The steel lever of a bench press needs a handhold that a gloved hand can hook into and swing through half a turn.

Measured from the lever's moving pivot, along its handle:
- The handle is a flat, 6 mm thick and 12 mm wide, ending at 110.5 mm. Notches 1 mm deep cut both narrow edges at 72 and 94 mm.
- The first 40 mm must stay bare, for the links.
- Four fingers pull at about 160 mm, side by side across the lever's thickness, with up to 200 N.
- With the lever down, the handle slopes 50° towards the bench and the pivot is 138 mm above it. The handhold must not touch the bench.

The press is used indoors, 40 times a day, and 3,000 are made a year.

A closed D lets the fingers hook in from either side, which a swing of half a turn needs. It is moulded in PA6-GF30 straight onto the steel, so the plastic fills the notches and needs no screw.

The loop is 108 mm wide and 20 mm thick. Its finger bar has four scallops at 23.5 mm pitch, with about 40 mm of room in front of it at the middle. The loop ends 168 mm from the pivot, which leaves about 4 mm above the bench with the lever down. A round neck, 21 mm thick and narrowing to 17 mm at its mouth, covers the steel from 40 mm on.

Solid, such a section would sink and cool slowly. Pockets from the underside core out neck, shoulders and arms, and leave the upper side smooth. The loop has 1.5° of draft each way from its middle plane, and the pockets 0.7°.

Cored from below like the rest, the finger bar would break out through its round underside in bare edges, the inner one a wedge of about 50°. The fingers that pull the lever up from the bench and over would bear on these edges with up to 200 N. Rounded by 1 mm, the inner edge would be cut back by over 2 mm in the scallops, and still leave narrow rims to pull on. So a slide in the mould cores the bar out from the loop's end, with a stepped core for each finger, and both sides that the fingers pull on stay whole. The openings in the end are rounded by 1 mm, as palm and fingertips can touch them.

The part in CadQuery (millimetres):

```python
"""Grip."""

from math import radians, tan
import cadquery as cq

LEVER_T = 6
TANG_W, TANG_L, TANG_NOTCHES = 12, 110.5, (72, 94)
NECK_X, NECK_D, MOUTH_D = (40, 60, 103), 21, 17
LOOP_OUT, LOOP_IN, LOOP_T = [(102, 9), (121, 54), (168, 54)], [(114, 12), (128, 46), (162, 46)], 20
FINGERS, FINGER_PITCH, FINGER_X, FINGER_R = 4, 23.5, 164, (6.5, 9.5)
MOULD_DRAFT = 1.5
SLIDE_X, SLIDE_CORES = 167.8, [(164, 20, 12), (161.2, 19.4, 8.4), (159.4, 18.8, 4)]  # the slide's face; end, width and height of its cores' steps


def mirrored(half):
    return half + [(x, -y) for x, y in reversed(half)]


def polygon(points):
    return cq.Wire.makePolygon([cq.Vector(*p) for p in points], close=True)


def make_tang():
    """The tang of the lever, which sits in the grip."""
    notches = (
        cq.Workplane("XZ")
        .pushPoints([(x, edge * (TANG_W / 2 + 2)) for x in TANG_NOTCHES for edge in (-1, 1)])
        .circle(3)
        .extrude(LEVER_T / 2, both=True)
    )
    return (
        cq.Workplane("XY")
        .box(TANG_L, LEVER_T, TANG_W, centered=(False, True, True))
        .edges("|Y and >X")
        .fillet(3)
        .cut(notches)  # notches that key the grip
    )


def grip_pockets():
    """The pockets that core the grip out from below: outline and roof of each, on one side."""
    def slot(x0, x1, y0, y1):
        return [(x0, y0), (x1, y0), (x1, y1), (x0, y1)]

    pockets = [(slot(44, 61, 4.2, 6.6), 4), (slot(63, 82, 4.4, 7.2), 4.5), (slot(84, 103, 4.4, 7.2), 4.5),  # beside the tang
               ([(105, 4.4), (111.5, 4.4), (111.5, 12), (117.5, 27), (112.5, 27), (105, 9.5)], 7), ([(113, 29), (118.5, 29), (125.5, 46), (125.5, 51.5), (122.5, 51.5)], 7),  # shoulder
               (slot(127.5, 145.5, 48.4, 51.6), 7), (slot(147.5, 165.5, 48.4, 51.6), 7)]  # arm
    cores = cq.Workplane("XY", origin=(0, 0, -LOOP_T / 2 - 1))
    for outline, roof in pockets:
        cores = cores.polyline(outline).close().extrude(LOOP_T / 2 + 1 + roof, taper=0.7)
    return cores.mirror("XZ", union=True)


def finger_slide():
    """The mould's slide, which cores the finger bar out from the loop's end: a flat face with a stepped core for each finger."""
    slide = cq.Workplane("ZY", origin=(SLIDE_X, 0, 0)).rect(2 * LOOP_T, 120).extrude(-LOOP_T)
    for x, width, height in SLIDE_CORES:
        for k in range(FINGERS):
            slide = slide.moveTo(0, (k + 0.5 - FINGERS / 2) * FINGER_PITCH).rect(height, width).extrude(SLIDE_X - x, taper=0.7)
    body = slide.val()
    body = body.fillet(1.5, [e for e in body.Edges() if e.BoundingBox().xlen > 1])  # the cores' corners
    body = body.fillet(1, [e for e in body.Edges() if abs(e.Center().x - SLIDE_X) < 0.01])  # their roots, which round the openings' edges
    return cq.Workplane(obj=body)


def drafted(outline, spread):
    """Upper half of the loop's outline, from the parting plane to a rim offset by spread."""
    rim = outline.offset2D(spread, "intersection")[0].moved(cq.Location((0, 0, LOOP_T / 2)))
    return cq.Workplane(obj=cq.Solid.makeLoft([outline, rim], True))


def grip_form():
    end = FINGERS * FINGER_PITCH / 2
    draft = LOOP_T / 2 * tan(radians(MOULD_DRAFT))

    outer = polygon(mirrored(LOOP_OUT)[::-1])
    outer = outer.fillet2D(6, [v for v in outer.Vertices() if v.X > NECK_X[2]])
    inner = polygon(mirrored(LOOP_IN)[::-1])
    loop = (
        drafted(outer, -draft)
        .cut(drafted(inner, draft))
        .faces(">Z")
        .edges()
        .fillet(2.2)
        .mirror("XY", union=True)
    )

    # finger scallops
    valley, crest = FINGER_R
    scallops = [((crest, valley)[k % 2], k * FINGER_PITCH / 2 - end) for k in range(2 * FINGERS + 1)]
    bar = polygon([(FINGER_X, y, -r) for r, y in [(0, -end), *scallops, (0, end)]])
    bar = bar.fillet2D(6, [v for v in bar.Vertices() if abs(v.Y) < end - 1 and -v.Z > valley + 1])
    bar = bar.fillet2D(20, [v for v in bar.Vertices() if abs(-v.Z - valley) < 0.01])
    fingers = (
        cq.Workplane("YZ", origin=(FINGER_X, 0, 0))
        .add(bar)
        .toPending()
        .revolve(180, (0, 0, 0), (1, 0, 0))
    )

    profile = polygon([(NECK_X[0], 0), (NECK_X[2] + 3, 0), (NECK_X[2] + 3, NECK_D / 2 - 2), (NECK_X[2], NECK_D / 2), (NECK_X[1], NECK_D / 2), (NECK_X[0] + 0.3, MOUTH_D / 2)])
    profile = profile.fillet2D(60, [v for v in profile.Vertices() if abs(v.X - NECK_X[1]) < 0.01])
    neck = cq.Workplane("XY").add(profile).toPending().revolve(360, (0, 0, 0), (1, 0, 0))

    return loop.union(fingers).union(neck)


form, tang, pockets, slide = grip_form(), make_tang(), grip_pockets(), finger_slide()
result = form.cut(tang).cut(pockets).cut(slide)
```
